A drone's payload hangs from this plate, which slides by hand into two guides under the belly; 120 are needed a year. Heights count down from the belly, lengths back from the guides' end stop. The grooves lie 7.9 to 11.3 mm down, with floors 76 mm apart and lips 69 mm apart, and springs press the plate onto their lower face. A sprung tooth, 7.5 mm high, reaches the midline with its back 68.9 mm from the stop; it can give way by up to 6.5 mm to one side, and must do so on the way in and then lock the plate. The payload has four M4 screws on 50 x 56 mm, centred 39.5 mm from the stop, and must clear screw heads 17.2 mm down. A contact block, 31 x 5 x 4 mm, sits in the middle of the leading edge. The battery uses the same plate over a 6 mm foam pad. A hard landing loads it with 150 N, and it slides outdoors in grit.

The plate must slide, lock and carry 150 N. At 120 a year I mill it from 6061 and hard anodise it against wear. It is 75.6 mm wide, which leaves 0.2 mm a side, and 3 mm thick in the 3.4 mm groove.

A keel, 10 mm wide and 4.2 mm deep, runs along the middle. The plate itself passes 0.8 mm over the tooth, while the keel's pointed nose cams the tooth aside. The keel ends where the tooth springs back, and its tail slopes at 12° so that a wedge can take up the play. A ramp on the nose's free face lets it climb the foam pad.

Four tapped bosses, 7 mm high, put the payload's face 18.3 mm down, 1.1 mm clear of the screw heads. Two windows of 22 x 44 mm save mass. Level with them and the contact block's notch, 26 mm of plate remains: 75 N x 11 mm / 39 mm³ is 21 MPa.

The part in FreeCAD (millimetres):

```python
"""Payload adapter. The tool flange: a payload is screwed to its four M4 bosses, which stand clear of the guides and their screws, and slides in with it from the rear.

The battery has the same plate and keel; the keel's ramp climbs the foam pad and squeezes it by a third.

Z points down from the plate's upper face, which lies 8.3 below the belly. The guides' end stop is at Y = 45, and lengths back from it run toward -Y."""

import math
import FreeCAD as App
import Part
from FreeCAD import Vector

GLUE_GAP = 0.1
GROOVE_END = 45
SLIDER_Y = -28.5
SLIDER_W = 12
SLIDER_TRAVEL = 6.5
TOOTH_WEDGE = 12
SLIDER_PLAY = (0.05, 0.55)
ADAPTER, ADAPTER_CORNERS, ADAPTER_WINDOW = (75.6, 75, 3), (2, 0.5), (22, 44)  # the trailing and the leading corners' chamfers
FLANGE_SCREWS, FLANGE_Y, FLANGE_BOSS_D, FLANGE_BOSS_H = (50, 56), 5.5, 9, 7
ADAPTER_KEEL, KEEL_NOSE, KEEL_RAMP, KEEL_END = (10, 4.2), (1, 17), (8, 2.4), 39  # width and depth; its point's width and length; its ramp's length and rise
CONTACT_PADS = (31, 5, 4)
SIDES = (1, -1)


def pattern(x, y):
    """The four corners of a centred rectangle."""
    return [(i * x / 2, j * y / 2) for i, j in ((-1, -1), (1, -1), (1, 1), (-1, 1))]


def taper(length, degrees):
    return length * math.tan(math.radians(degrees))


def outline(points):
    """A face through the points."""
    points = [Vector(*p) for p in points]
    return Part.Face(Part.makePolygon(points + points[:1]))


def rounded_box(x, y, width, length, height, radius):
    """A box on z = 0, centred on x and y, with rounded upright edges."""
    box = Part.makeBox(width, length, height, Vector(x - width / 2, y - length / 2, 0))
    return box.makeFillet(radius, [e for e in box.Edges if e.BoundBox.ZLength > height / 2])


def holes(piece, places, d, depth=200):
    """Drills along Z through the piece."""
    return piece.cut([Part.makeCylinder(d / 2, depth, Vector(x, y, -depth / 2)) for x, y in places])


TOOTH_BACK = SLIDER_Y + SLIDER_W / 2 - taper(SLIDER_TRAVEL, TOOTH_WEDGE)
KEEL_START = TOOTH_BACK + SLIDER_PLAY[0]
FLANGE_FACE, FLANGE_HOLES = ADAPTER[2] + FLANGE_BOSS_H, [(x, FLANGE_Y + y) for x, y in pattern(*FLANGE_SCREWS)]


def adapter_plate():
    """The plate with its two windows. Its leading edge stops on the guides' heads with 8 mm2 a side, and has the notch of the contact pads."""
    width, length, height = ADAPTER
    half, rear = width / 2, GROOVE_END - length
    trailing, leading = ADAPTER_CORNERS
    side = [(half - trailing, rear), (half, rear + trailing), (half, GROOVE_END - leading), (half - leading, GROOVE_END)]
    points = side + [(-x, y) for x, y in reversed(side)]
    plate = outline([(x, y, 0) for x, y in points]).extrude(Vector(0, 0, height))
    notch = rounded_box(0, GROOVE_END, CONTACT_PADS[0] + 2 * GLUE_GAP, 2 * CONTACT_PADS[1], height, 2.6)
    windows = [
        rounded_box(side * (ADAPTER_KEEL[0] / 2 + 2 + ADAPTER_WINDOW[0] / 2), FLANGE_Y, *ADAPTER_WINDOW, height, 6)
        for side in SIDES
    ]
    return plate.cut([notch, *windows])


def keel_plan():
    """Its tail has the slope of the tooth's wedge."""
    half, (point, nose) = ADAPTER_KEEL[0] / 2, KEEL_NOSE
    side = [(half, KEEL_START + taper(half, TOOTH_WEDGE)), (half, KEEL_END - nose), (point / 2, KEEL_END)]
    points = [(0, KEEL_START), *side, *((-x, y) for x, y in reversed(side))]
    return outline([(x, y, 0) for x, y in points])


depth, (run, rise) = ADAPTER_KEEL[1], KEEL_RAMP
keel = keel_plan().extrude(Vector(0, 0, -depth))
ramp = outline([
    (-ADAPTER_KEEL[0], KEEL_END - run, -depth),
    (-ADAPTER_KEEL[0], KEEL_END, -depth),
    (-ADAPTER_KEEL[0], KEEL_END, rise - depth),
]).extrude(Vector(2 * ADAPTER_KEEL[0], 0, 0))
keel = keel.cut(ramp)

bosses = [Part.makeCylinder(FLANGE_BOSS_D / 2, FLANGE_FACE, Vector(x, y, 0)) for x, y in FLANGE_HOLES]
adapter = adapter_plate().multiFuse([keel, *bosses]).removeSplitter()
adapter = holes(adapter, FLANGE_HOLES, 4)

result = adapter
Part.show(result)
```
